This part sits on the crankshaft of a model helicopter's engine and carries a cooling fan and a clutch. Heights are from the crankshaft's drive face. The 6.35 mm threaded end stands 14.5 mm up and takes a nut 10 mm across flats and 5 mm high. The fan's disc fills 0 to 2 mm, with a 20.1 mm bore and two screw holes for M2.5 at 12.6 mm radius; its blades reach 14 mm up, outside a radius of 16.5 mm, and draw air from above along the axis. The clutch sits at 23 mm on a cone that narrows downward from 17 to 15.5 mm over 2.5 mm. Its 13.5 mm nose hangs to 13.5 mm, where an 8.5 mm bore takes in the last millimetre of the crankshaft, and two M3 screws come down at 12 mm radius. It passes 0.85 N m at 17,000 rpm; 400 a year.

At 17,000 rpm the seats for crankshaft, fan and clutch must share one axis, so the hub is turned from 7075-T6.

An 8 mm floor with a 6.4 mm hole lies under the nut, which then ends at 13 mm, half a millimetre below the clutch's nose. Above it the bore is 15.5 mm: the nut is 11.5 mm across its corners, which leaves 2 mm for a socket's wall. The bore opens into the 17 mm cone that centres the clutch.

Outside, a 20 mm spigot centres the fan against a 30 mm flange, and a second 30 mm flange carries the clutch. Both are 4.5 mm thick and tapped through. Between them the hub narrows to 20 mm, so that air reaches the fan's eye. The remaining wall of 2.25 mm sees less than 1 MPa from 0.85 N m. Both rings of threads lie outside this waist, so the taps run out into free air.

CAD program (FreeCAD, mm):

```python
"""Fan hub."""

import FreeCAD as App
import Part
from FreeCAD import Vector

Z = Vector(0, 0, 1)
SIDES = (1, -1)  # right, left
EDGE = 0.3  # lead-in chamfers on turned and bored seats

FAN_DISC = 2
FAN_HUB_L = 23
FAN_HUB_D = 20
FAN_FLANGE_D = 30
FAN_FLANGE_T = 4.5
NUT_SEAT = 8
BORE_D = 6.4
CONE_D, CONE_TIP_D, CONE_L = 17, 15.5, 2.5
FAN_HUB_OUT = [
    (FAN_HUB_D - 2 * EDGE, 0),
    (FAN_HUB_D, EDGE),
    (FAN_HUB_D, FAN_DISC),
    (FAN_FLANGE_D - 2 * EDGE, FAN_DISC),
    (FAN_FLANGE_D, FAN_DISC + EDGE),
    (FAN_FLANGE_D, FAN_DISC + FAN_FLANGE_T - EDGE),
    (FAN_FLANGE_D - 2 * EDGE, FAN_DISC + FAN_FLANGE_T),
    (FAN_HUB_D, FAN_DISC + FAN_FLANGE_T),
    (FAN_HUB_D, FAN_HUB_L - FAN_FLANGE_T),
    (FAN_FLANGE_D - 2 * EDGE, FAN_HUB_L - FAN_FLANGE_T),
    (FAN_FLANGE_D, FAN_HUB_L - FAN_FLANGE_T + EDGE),
    (FAN_FLANGE_D, FAN_HUB_L - EDGE),
    (FAN_FLANGE_D - 2 * EDGE, FAN_HUB_L),
]  # the air comes in round its waist
FAN_HUB_IN = [
    (BORE_D + 2 * EDGE, 0),
    (BORE_D, EDGE),
    (BORE_D, NUT_SEAT - EDGE),
    (BORE_D + 2 * EDGE, NUT_SEAT),
    (CONE_TIP_D, NUT_SEAT),
    (CONE_TIP_D, FAN_HUB_L - CONE_L),
    (CONE_D, FAN_HUB_L),
]
FAN_SCREW_R, CLUTCH_SCREW_R = 12.6, 12


def turned(outside, inside):
    """Revolves an outline [(diameter, z)] about the z axis."""
    points = [Vector(d / 2, 0, z) for d, z in [*outside, *reversed(inside)]]
    face = Part.Face(Part.makePolygon(points + points[:1]))
    return face.revolve(Vector(0, 0, 0), Z, 360)


# threads stand at their major diameter
holes = [*[Part.makeCylinder(3 / 2, FAN_FLANGE_T, Vector(side * CLUTCH_SCREW_R, 0, FAN_HUB_L), -Z) for side in SIDES],
         *[Part.makeCylinder(2.5 / 2, FAN_FLANGE_T, Vector(0, side * FAN_SCREW_R, FAN_DISC), Z) for side in SIDES]]

piece = turned(FAN_HUB_OUT, FAN_HUB_IN)
for hole in holes:
    piece = piece.cut(hole)

result = piece
Part.show(result)
```
